- Stiffens the flat steel floor of a small indoor cart from side to side, and carries equipment above it.
- Floor: 2.5 mm steel, flat to 208 mm either side of the middle, where its upturned edges begin to bend. Those edges end 15 mm above the floor's upper face.
- The body's ledges rest on these edges and on the rib, held by M5 screws at ±201.5 mm. The screws are driven from below through 10.5 mm holes in the floor.
- M4 screws from above hold equipment at -110, +110 and +165 mm. A tray with a 2.4 kg battery is welded on in the middle.
- Each end takes up to 300 N downward; the cart's wheels support the floor about 142 mm from the middle.
- Openings and a second rib leave 24 mm on each side of the centreline.
- 1,200 a year.

The ledge height fixes the rib at 15 mm, and screws have to work inside it, so I fold a hat section that is open below. It is 1.2 mm DC01, laser-cut and bent, with feet for spot welds to the floor.

The top is 20 mm wide, which leaves 17.6 mm inside for the 9.5 mm heads of the M5 screws. The feet make it 44 mm wide overall, inside the 48 mm available. At 415 mm long it stops 0.5 mm short of the floor's bends.

300 N at 59.5 mm outside the wheel gives 17.9 N m. At the section through a nut hole the hat alone sees about 60 MPa, well within DC01.

The sheet is too thin for M4 threads, so the three equipment holes are 5.4 mm for self-clinching nuts. The end holes are 6.6 mm, which gives the M5 screws 0.8 mm of play all round between two welded structures.

The part in CadQuery (millimetres):

```python
"""Cross rib."""

import cadquery as cq

SKIN = 1.2
BOTH = (-1, 1)  # left and right, or front and rear
WIDE_M5 = 6.6
CLINCH = {3: (4.2, 6.3, 1.5), 4: (5.4, 7.9, 2), 5: (6.4, 8.7, 2), 6: (8.7, 11, 4)}  # self-clinching nuts: hole, body, height
LEDGE_SCREW_X = 201.5
RIB_H = 15
RIB_TOP = 20
RIB_FOOT = 44
RIB_L = 415
FUSE_SCREW_X = -110
CASE_POST_X = (110, 165)

half, foot = RIB_TOP / 2, RIB_FOOT / 2
inner = half - SKIN

# the folded section, with sharp bends
rib = (
    cq.Workplane("YZ")
    .polyline([
        (foot, SKIN), (half, SKIN), (half, RIB_H), (-half, RIB_H), (-half, SKIN), (-foot, SKIN),
        (-foot, 0), (-inner, 0), (-inner, RIB_H - SKIN), (inner, RIB_H - SKIN), (inner, 0), (foot, 0),
    ])
    .close()
    .extrude(RIB_L / 2, both=True)
)

# inside of the bends, then outside
rib = (
    rib.edges("|X")
    .filter(lambda e: abs(e.Center().y) < half + 0.1 and SKIN / 2 < e.Center().z < RIB_H - SKIN / 2)
    .fillet(SKIN)
)
rib = (
    rib.edges("|X")
    .filter(lambda e: abs(e.Center().y) < half + 0.1 and not SKIN / 2 < e.Center().z < RIB_H - SKIN / 2)
    .fillet(2 * SKIN)
)

rib = (
    rib.faces(">Z").workplane(origin=(0, 0, RIB_H))
    .pushPoints([(x, 0) for x in (FUSE_SCREW_X, *CASE_POST_X)])
    .hole(CLINCH[4][0])
    .faces(">Z").workplane(origin=(0, 0, RIB_H))
    .pushPoints([(s * LEDGE_SCREW_X, 0) for s in BOTH])
    .hole(WIDE_M5)
)

result = rib
```
